It rings the spinning blades of a robotic mower and moves up and down with them. 20,000 a year, in wet grass and stones. Datum: blades' underside, z 0 on the spindle; x forward, mm.

Blade tips reach R100.4, screw heads z −2.8. The disc fills R85 up to z 10.5 and R23 up to 14; its hub, 40 across, goes up to 20, and a boss on it, 18 across, to 27.

Fixing: a motor cup offers four bosses at z 25.75 with 2.9 screws on R26.5, at 22.5° and every 90°. A rubber flange, R29.7 to 32.2, must be clamped there too.

Above: at full rise a fixed plate lies at z 18. It is open within R55 for the cup and the middle of this part, and the rubber round the opening hangs to 16.7. Five screw heads, 8 across, hang from it to 14.5, on R80 at 0, ±65 and ±130°, with the cutter 5.2 ahead of centre.

Casters sweep R70 round (163, ±128).

With blades 40 above ground, 45 mm stones must push the cutter up, not jam it; wheels push 142 N.

Toes and stones should meet the ring before the blades do, so it reaches 5 mm below them and stands 5.6 mm outside their tips. Because it moves with the cutter, that holds at every height.

PP-GF30 is injection moulded, 2.5 mm thick over the top. It takes knocks at low cost and does not soak up water. The plate steps up in the middle to clear hub and disc, and ends at the cup's bosses. A short rim there centres it between them, and the same face clamps the rubber flange.

Seven skids, 16 mm apart, reach forward to 135 mm. Their ramps rise at 29° at the outside to 39° in the middle and end 15 mm above the blades. With the blades at 40 mm that is 55 mm above the ground, so a 45 mm stone there meets the slope. The casters bar more skids of this length.

Seven skids alone would leave the ring's upright wall bare from 49 to 108 mm out on each side, where a 45 mm stone overlaps it by 10 mm and could jam the cutter. So each side has three shorter skids, at 64, 80 and 96 mm from the middle, that reach forward to 118, 100 and 90 mm; they rise at 27 to 38° and clear the casters by 4 mm. Outside the last one the wall runs at 27° at most to the mower's path, so a stone there slides off along it.

Five 12 mm windows, shifted back by 5.2 mm, take the screw heads at full rise.

The part in CadQuery (millimetres):

```python
"""Deck guard. The origin is on the spindle, 65 under the brief's datum: the blades' underside lies at z = CUT_Z."""

import math
import cadquery as cq

SKIN = 2.5
SMALL_CLEAR = 3.2
SMALL_BOSS = 6
SKIN_COVE = SKIN / 2
SPINDLE_X, CUT_Z, LIFT, FLOAT = 175, 65, 25, 5
CUP_Z = CUT_Z + 36
CUP_RIM_Z = CUP_Z - 9
CUP_SCREW_R = 26.5
BEAD_GAP = 1.25
SHIELD_R, SHIELD_Z, SHIELD_SHOULDER = 106, CUT_Z - 5, CUT_Z + 11.5  # the deck guard's ring reaches below the blades at every height
SKIDS, SKID_PITCH, SKID_REACH, SKID_TOP = 7, 16, 135, CUT_Z + 16.5
SIDE_SKIDS = [(64, 118), (80, 100), (96, 90)]  # distance from the middle, reach; shorter, to clear the casters
LINK = 90
GUARD_SCREW_R = 80


def tan(degrees):
    return math.tan(math.radians(degrees))


def polar(r, degrees, x=0, y=0):
    return x + r * math.cos(math.radians(degrees)), y + r * math.sin(math.radians(degrees))


def bores(points, z0, z1, d):
    return cq.Workplane("XY", origin=(0, 0, z0)).pushPoints(points).circle(d / 2).extrude(z1 - z0)


def turned(profile):
    """A profile of (radius, z), revolved about the spindle."""
    return cq.Workplane("XZ").polyline(profile).close().revolve(360, (0, 0, 0), (0, 1, 0))


def skid(heel, y, reach, thick=2.5, draft=0.5):
    """A ramped rib along x, thick at the shoulder and drafted toward its lower and upper edges."""
    shoulder = SHIELD_SHOULDER
    ramp = (
        cq.Workplane("XZ", origin=(0, y, 0))
        .polyline([(heel, SHIELD_Z), (heel + 3, SHIELD_Z), (reach, SKID_TOP - 1.5), (reach, SKID_TOP), (heel + 8, SKID_TOP), (heel, shoulder)])
        .close()
        .extrude(3, both=True)
    )
    low = thick / 2 - (shoulder - SHIELD_Z) * tan(draft)
    high = thick / 2 - (SKID_TOP - shoulder) * tan(draft)
    fin = (
        cq.Workplane("YZ", origin=(0, y, 0))
        .polyline([(-low, SHIELD_Z), (low, SHIELD_Z), (thick / 2, shoulder), (high, SKID_TOP), (-high, SKID_TOP), (-thick / 2, shoulder)])
        .close()
        .extrude(reach + 2)
    )
    return fin.intersect(ramp)


CLAMP_SCREWS = [polar(GUARD_SCREW_R, 65 * k, SPINDLE_X) for k in range(-2, 3)]
CUP_SCREWS = [polar(CUP_SCREW_R, 22.5 + 90 * k) for k in range(4)]
SHIELD_TOP = CUP_RIM_Z - BEAD_GAP
SHIELD_LINE = [(21, SHIELD_TOP), (35, SHIELD_TOP), (47, SHIELD_SHOULDER + 4), (86, SHIELD_SHOULDER + 4), (SHIELD_R + SKIN, SHIELD_SHOULDER)]
SKID_LINES = [*[((k - SKIDS // 2) * SKID_PITCH, SKID_REACH) for k in range(SKIDS)], *[(side * y, reach) for y, reach in SIDE_SKIDS for side in (1, -1)]]
SKID_HEELS = [(math.sqrt((SHIELD_R + 1.2) ** 2 - y * y), y, reach) for y, reach in SKID_LINES]


def make_deck_guard():
    """It rises and falls with the blades, rings them, and clamps the rubber flange to the motor cup; its skids ride the deck up over a bump."""
    shoulder, r = SHIELD_SHOULDER, SHIELD_R
    inside = [(r + 2.2, SHIELD_Z + 0.5), (r + 1.7, SHIELD_Z), (r + 0.2, SHIELD_Z), (r, shoulder - 2.1), (85.8, shoulder + 4 - SKIN), (46, shoulder + 4 - SKIN), (34, SHIELD_TOP - SKIN), (21, SHIELD_TOP - SKIN)]
    guard = (
        turned(SHIELD_LINE + inside)
        .edges("%CIRCLE")
        .filter(lambda e: round(e.radius(), 3) in (34, 47, r))  # the inside corners
        .fillet(SKIN_COVE)
    )
    guard = guard.union(turned([(21, SHIELD_TOP), (21, SHIELD_TOP + 2.5), (22.7, SHIELD_TOP + 2.5), (CUP_SCREW_R - SMALL_BOSS / 2 - 0.15, SHIELD_TOP)]))  # centres it between the cup's bosses
    for heel, y, reach in SKID_HEELS:
        guard = guard.union(skid(heel, y, reach))
    guard = guard.cut(bores(CUP_SCREWS, SHIELD_TOP - SKIN, SHIELD_TOP, SMALL_CLEAR))
    ahead = LINK - math.sqrt(LINK ** 2 - (LIFT + FLOAT) ** 2)  # at full rise these windows take the screw heads that hang from the fixed plate
    return guard.cut(bores([(x - SPINDLE_X - ahead, y) for x, y in CLAMP_SCREWS], shoulder, shoulder + 4, 12))


result = make_deck_guard()
```
